- Bracket that holds a small suction-cup cylinder beside a gripper's swinging arm, for picking up slip sheets.
- Datum: the arm's mid-plane, on its flat outer edge. That edge is 15 mm wide and 50 mm high, with two M6 threads 24 mm apart, one above the other.
- The cylinder's body is 24 mm wide and 44 mm high. Its axis is 80 mm to the side of the datum. Its mounting face is parallel to the arm's outer edge and faces back towards the arm, with two M5 threads 24 mm apart.
- One gripper has a cylinder to the left of one arm and another to the right of the opposite arm.
- Force along the cylinder or square to the bracket: up to 120 N.
- Dry dust; it moves with the jaw.
- 200 a year.

The two faces to be joined are parallel and face each other's way, so a flat strip with one on each side does the job without a bend. It is laser cut from 5 mm 6061, tumbled and anodised.

The strip is 102 by 46 mm. The height covers the cylinder's 44 mm body and stays within the arm's 50 mm edge. Two 6.6 mm holes sit on the datum and two of 5.5 mm at 80 mm. The outline and holes are symmetrical top to bottom, so the same strip turned over serves left and right.

Force square to the strip is the hard case. From the arm's edge the lever is 72.5 mm: 120 × 72.5 = 8,700 N mm on 46 × 5²/6 = 192 mm³, or 45 MPa. The cylinder then moves about 0.5 mm, which a soft cup takes up.

The part in build123d (millimetres):

```python
"""Cup strip."""

import math
from typing import NamedTuple
from build123d import *

X = Vector(1, 0, 0)
Y = Vector(0, 1, 0)
BOTH = (-1, 1)
CUT = Mode.SUBTRACT
G_QUARTER = 13.16  # pipe thread G1/4, ISO 228
PITCH = {3: 0.5, 4: 0.7, 5: 0.8, 6: 1, 8: 1.25, 10: 1.5, 12: 1.75, 16: 2, 20: 2.5, 24: 3, G_QUARTER: 1.337}
CLEARANCE = {3: 3.4, 4: 4.5, 5: 5.5, 6: 6.6, 8: 9, 10: 11, 12: 13.5, 16: 17.5, 20: 22}
WASHERS = {8: (8.4, 16, 1.6), 10: (10.5, 20, 2), 12: (13, 24, 2.5), 20: (21, 37, 3)}  # ISO 7089, hardened to 300 HV


def facing(at, up):
    """A place whose z axis points along up."""
    return Plane(origin=at, x_dir=Y if abs(up.X) > 0.9 else X, z_dir=up).location


class Screws(NamedTuple):
    """A set of like screws: each place is under a head, and grip is what lies between head and thread."""

    m: int
    length: int
    grip: float
    places: list
    kind: str = "ISO4762"

    def on(self, *frames):
        return self._replace(places=[frame * place for frame in frames for place in self.places])

    def within(self, frame):
        return self.on(frame.inverse())

    def washered(self):
        """The same screws, each raised on a washer."""
        thick = WASHERS[self.m][2]
        return self._replace(grip=self.grip + thick, places=[place * Pos(0, 0, thick) for place in self.places])

    @property
    def backs(self):
        """Where each screw comes out of what it grips."""
        return [place * Pos(0, 0, -self.grip) * Rot(180, 0, 0) for place in self.places]

    @property
    def depth(self):
        return self.length - self.grip + max(2, math.ceil(1.5 * PITCH[self.m]))


CUP_REACH, STRIP_T = 80, 5
STRIP_SCREWS = Screws(6, 16, STRIP_T, [facing((0, STRIP_T, s * 12), Y) for s in BOTH])
CUP_SCREWS = Screws(5, 12, STRIP_T, [facing((0, -12 - STRIP_T, s * 12), -Y) for s in BOTH])


def outline(points):
    """A face through corners (x, y) or (x, y, radius)."""
    ends = []
    for before, here, after in zip([points[-1], *points], points, [*points[1:], points[0]]):
        corner = Vector(*here[:2])
        if len(here) == 2:
            ends.append((corner, None, corner))
            continue
        u, v = ((Vector(*p[:2]) - corner).normalized() for p in (before, after))
        half = math.acos(u.dot(v)) / 2
        run = here[2] / math.tan(half)
        ends.append((corner + u * run, corner + (u + v).normalized() * (here[2] / math.sin(half) - here[2]), corner + v * run))
    edges = []
    for (start, middle, end), following in zip(ends, [*ends[1:], ends[0]]):
        if middle is not None:
            edges.append(Edge.make_three_point_arc(start, middle, end))
        if (following[0] - end).length > 1e-6:
            edges.append(Edge.make_line(end, following[0]))
    return Face(Wire(edges))


def oblong(x0, x1, y0, y1, r=0):
    return outline([(*p, r) if r else p for p in ((x0, y0), (x1, y0), (x1, y1), (x0, y1))])


def across(axis, at):
    """The sketch plane square to an axis: (y, z) across X, (x, z) across Y, (x, y) across Z."""
    return Plane.YZ.offset(at) if axis is X else Plane.XZ.offset(-at) if axis is Y else Plane.XY.offset(at)


def prism(face, axis, start, end, mode=Mode.ADD):
    extrude(across(axis, start) * face, end - start, dir=axis, mode=mode)


def turned(profile, *places, mode=Mode.ADD):
    """A profile of (radius, z) revolved about the z axis of each place."""
    solid = Solid.revolve(Plane.XZ * outline(profile), 360, Axis.Z)
    add([place * solid for place in places or [Pos()]], mode=mode)


def boss(d, z0, z1, *places, mode=Mode.ADD):
    turned([(0, z0), (d / 2, z0), (d / 2, z1), (0, z1)], *places, mode=mode)


def bore(d, z0, z1, *places):
    boss(d, z0, z1, *places, mode=CUT)


def clear(*sets):
    for screws in sets:
        bore(CLEARANCE[screws.m], -screws.grip - 0.5, 0.5, *screws.places)


with BuildPart() as strip:
    prism(oblong(-CUP_REACH - 12, 10, -23, 23, 4), Y, 0, STRIP_T)
    clear(STRIP_SCREWS, CUP_SCREWS.on(Pos(-CUP_REACH, 12 + STRIP_T, 0)))

result = strip.part
```
